The right shoulder drive of a lifting suit needs a carrier that also hangs it on the shoulder's spread hinge. Datum: the drive's axis on its mounting face.

The drive has a 69.92 mm spigot, 5 mm deep. Beyond it, stop lugs on 69.4 mm reach 12 mm inboard and must be shut in all round. Its foot is 98 mm across and takes six M5 socket screws on an 88 mm circle, one of them 5° behind straight down. A limb arm sweeps past 13 mm inboard of the datum, from 30° behind straight down to 140° ahead of it; its hub is 73 mm across.

The hinge pin, 10 mm, runs fore and aft, 48 mm above the datum, 28 behind and 23.2 inboard. The block on it is 22 mm thick and needs a 25 mm gap; its stop flats meet a face 11.2 mm outboard of the pin. Peak torque is 63 N m about the drive's axis. Two a year, used in dust and sweat.

The hinge settles the material. Two ears 5 mm thick, with their middles 30 mm apart, take 63 / 0.03 = 2,100 N each. That is 42 MPa in the pin hole and, 11.2 mm away at the ear's root, 2,100 × 11.2 / 403 mm³ = 58 MPa. 6061-T6 carries it easily; a plastic plate would not.

Plate and ears are milled in one piece from both sides, and the ears are reamed in line in a jig. The plate is 12 mm thick. That encloses the stop lugs completely, and its inner face is also the hinge's stop.

The bore is 70 mm. The screws sit in counterbores 5 mm deep, so their heads end flush and the limb arm clears them by 1 mm; 7 mm of metal stays under each head. The ears stand in the arm's plane, but outside its swing, and their nearest corner is 38.5 mm from the drive's axis, 2 mm clear of the arm's hub. Between the screws, five pockets 10 mm deep leave a 2 mm floor. They save weight.

The sixth place, 25° behind straight up, lies behind the hinge's stop and stays solid. With a pocket there and the arm down, about 15 mm of the block's 22 mm stop edge would bear on a 2 mm floor. A push of 100 N inward on the arm, 300 mm below the pin, puts 100 × 300 / 11 = 2,700 N on that edge. The floor's share, 1,840 N across a 12 mm span, would bend it to roughly 1,840 × 12 / 8 / 10 mm³ = 276 MPa, where 6061-T6 yields. At the plate's full 12 mm the same sum is 1,840 × 12 / 8 / 360 mm³ = 8 MPa. The solid place costs 10 g, and gives the front ear its whole root as well.

The part in CadQuery (millimetres):

```python
"""Shoulder plate right. Its two ears are the fork of the shoulder spread, and its inner face is that fork's root.

The origin is the brief's datum; x runs down, y forward and z outboard. The plate is drawn as the left one, with y back, and mirrored at the end.
"""

import math
import cadquery as cq

LEFT = 1
SWIVEL_BACK = 28
SWIVEL_UP = 48
RANGES = {
    "shoulder swivel": (-30, 30), "shoulder spread": (0, 45), "shoulder": (-30, 140), "elbow": (0, 120),
    "hip spread": (-10, 35), "hip swivel": (-5, 45), "hip": (-15, 110), "knee": (0, 120), "ankle": (-30, 30), "ankle roll": (-10, 10),
}
M5_CLEAR = 5.5
FOOT_D = 98
SPIGOT_D = 70
MOUNT_R = 44
SLEEVE_H = 7
LINK_T = 12
PLATE_R = 52
PIN_D = 10
TONGUE_T, EAR_T, HINGE_R, ROOT = 22, 5, 11, 11.2  # a fork's root is its hinge's stop
FORK_GAP = TONGUE_T + 3
FORK_TOP = FORK_GAP / 2 + EAR_T


def sin(angle):
    return math.sin(math.radians(angle))


def cos(angle):
    return math.cos(math.radians(angle))


def polar(radius, angle):
    return radius * cos(angle), radius * sin(angle)


def bolt_circle(radius, count, start=0):
    return [polar(radius, start + 360 * k / count) for k in range(count)]


def outline(*rounds):
    """A closed wire that runs anticlockwise round circles (x, y, radius); a negative radius is a hollow corner."""
    lines = []
    for (x0, y0, r0), (x1, y1, r1) in zip(rounds, rounds[1:] + rounds[:1]):
        out = math.atan2(y1 - y0, x1 - x0) - math.acos((r0 - r1) / math.hypot(x1 - x0, y1 - y0))
        nx, ny = math.cos(out), math.sin(out)
        lines.append(((x0 + nx * r0, y0 + ny * r0), (x1 + nx * r1, y1 + ny * r1)))
    wire = cq.Workplane("XY").moveTo(*lines[0][0])
    for (_, end), (start, _) in zip(lines, lines[1:] + lines[:1]):
        wire = wire.lineTo(*end).tangentArcPoint(start, relative=False)
    return wire.close()


def sector(bore, outside, middle, span):
    """A piece of a ring, span degrees wide."""
    first, last = middle - span / 2, middle + span / 2
    return (
        cq.Workplane("XY")
        .moveTo(*polar(outside / 2, first))
        .threePointArc(polar(outside / 2, middle), polar(outside / 2, last))
        .lineTo(*polar(bore / 2, last))
        .threePointArc(polar(bore / 2, middle), polar(bore / 2, first))
        .close()
    )


def housing_angle(joint, side):
    """How the gear housing is turned on its plate, so that the stops lie evenly about the range."""
    return flexion(joint, side) * sum(RANGES[joint]) / 2 + (180 if joint == "shoulder" else 0)


def flexion(joint, side):
    """The sense in which a joint bends, seen from outside."""
    return side if joint == "knee" else -side


def drive_plate(shape, joint, side, hole):
    """A plate with the seat of a drive; its outer face is z = 0."""
    screws = bolt_circle(MOUNT_R, 6, housing_angle(joint, side))
    plate = shape.extrude(-LINK_T)
    bores = (
        cq.Workplane("XY").circle(SPIGOT_D / 2).extrude(-LINK_T)
        .pushPoints(screws).circle(hole / 2).extrude(-LINK_T)
    )
    counterbores = cq.Workplane("XY", origin=(0, 0, -LINK_T)).pushPoints(screws).circle(5).extrude(LINK_T - SLEEVE_H)
    return plate.cut(bores).cut(counterbores)


PLATE_WALL = 2


def plate_pockets(joint, side, depth):
    """Five pockets between the screws, within the circle of the drive's foot; the first place stays solid behind the hinge's stop."""
    pockets = cq.Workplane("XY")
    for k in range(1, 6):
        pocket = sector(SPIGOT_D + 2 * PLATE_WALL, FOOT_D, housing_angle(joint, side) + 30 + 60 * k, 42)
        pockets = pockets.add(pocket.extrude(-depth).edges("|Z").fillet(4.5))
    return pockets.combine()


SPREAD_IN = LINK_T + ROOT  # the shoulder spread pin, from the drive's mounting face
SHOULDER_CORNER = (3 - SWIVEL_UP - HINGE_R, SWIVEL_BACK + FORK_TOP, 3)

shape = outline((0, 0, PLATE_R), SHOULDER_CORNER, (SHOULDER_CORNER[0], SWIVEL_BACK - FORK_TOP, 3))
part = drive_plate(shape, "shoulder", LEFT, M5_CLEAR)
part = part.cut(plate_pockets("shoulder", LEFT, LINK_T - PLATE_WALL))

ears = (
    cq.Workplane("XY", origin=(-SWIVEL_UP, SWIVEL_BACK, -LINK_T))
    .rarray(1, FORK_GAP + EAR_T, 1, 2)
    .rect(2 * HINGE_R, EAR_T)
    .extrude(-(ROOT + 10))
)
pin = cq.Workplane("XZ", origin=(-SWIVEL_UP, SWIVEL_BACK, -SPREAD_IN)).circle(PIN_D / 2).extrude(FORK_TOP, both=True)
part = part.union(ears).cut(pin)

result = part.mirror("XZ")
```
